Between a gearmotor's steel shaft and a moulded mower wheel we need a piece that carries the torque: 4.5 N m in normal work, 9 N m at peak, in both directions. Two per mower, 40,000 a year.

The shaft is 12 mm across with one flat, 11 mm over the flat. From its shoulder to the wheel's closed end there are 20.3 mm. The wheel's boss is 27 mm outside, in polypropylene with 30 % glass. I'll shape its socket round your part, but it must keep at least 2.5 mm of wall and see no more than 15 MPa. The wheel is pushed on from outside and held by a screw in the shaft's end, so your part needn't hold it axially. Mud and water reach this place.

The flat alone would ruin the plastic. At 9 N m the force acts about 2.2 mm off centre, so it is 4,100 N on half the flat, 3.3 x 20 mm: 62 MPa on average. Zinc bears that, and polypropylene doesn't.

So the hub takes the shaft in metal and passes the torque on through a hexagon, 19 mm across flats and 20 mm long. Six half-faces share the load, and the pressure on the plastic falls to about 5 MPa on average and 11 MPa at the corners. With the corners rounded by 1.5 mm, 2.7 mm of the wheel's boss remains outside them.

Die casting suits the shape and the number. The hexagon has 1° of draft and narrows outward, so the wheel slides on easily. The bore can't have draft, or the flat would bear at one end only. It is therefore broached parallel after casting, 0.06 mm over the shaft's size.

The model, in CadQuery:

```python
"""Drive hub. Carries the torque from the shaft's flat into the wheel's hexagon."""

import math
import cadquery as cq

HUB_FLATS = 19
HUB_L = 20
SHAFT_D = 12
SHAFT_FLAT = 11


def flatted(d, flat, z0, z1):
    """A shaft with one flat, which faces +x."""
    x = flat - d / 2
    y = math.sqrt((d / 2) ** 2 - x**2)
    return (
        cq.Workplane("XY", origin=(0, 0, z0))
        .moveTo(x, -y)
        .lineTo(x, y)
        .threePointArc((-d / 2, 0), (x, -y))
        .close()
        .extrude(z1 - z0)
    )


def hexagon(flats, z0, z1, draft):
    r = flats / 2 / math.cos(math.radians(30))
    angles = [math.radians(30 + 60 * i) for i in range(6)]
    corners = [(r * math.cos(a), r * math.sin(a)) for a in angles]
    outline = cq.Sketch().polygon(corners + corners[:1]).vertices().fillet(1.5)
    return (
        cq.Workplane("XY", origin=(0, 0, z0))
        .placeSketch(outline)
        .extrude(z1 - z0, taper=draft)
    )


hub = hexagon(HUB_FLATS, 0, HUB_L, 1).cut(
    flatted(SHAFT_D + 0.06, SHAFT_FLAT + 0.06, 0, HUB_L)
)

result = hub
```
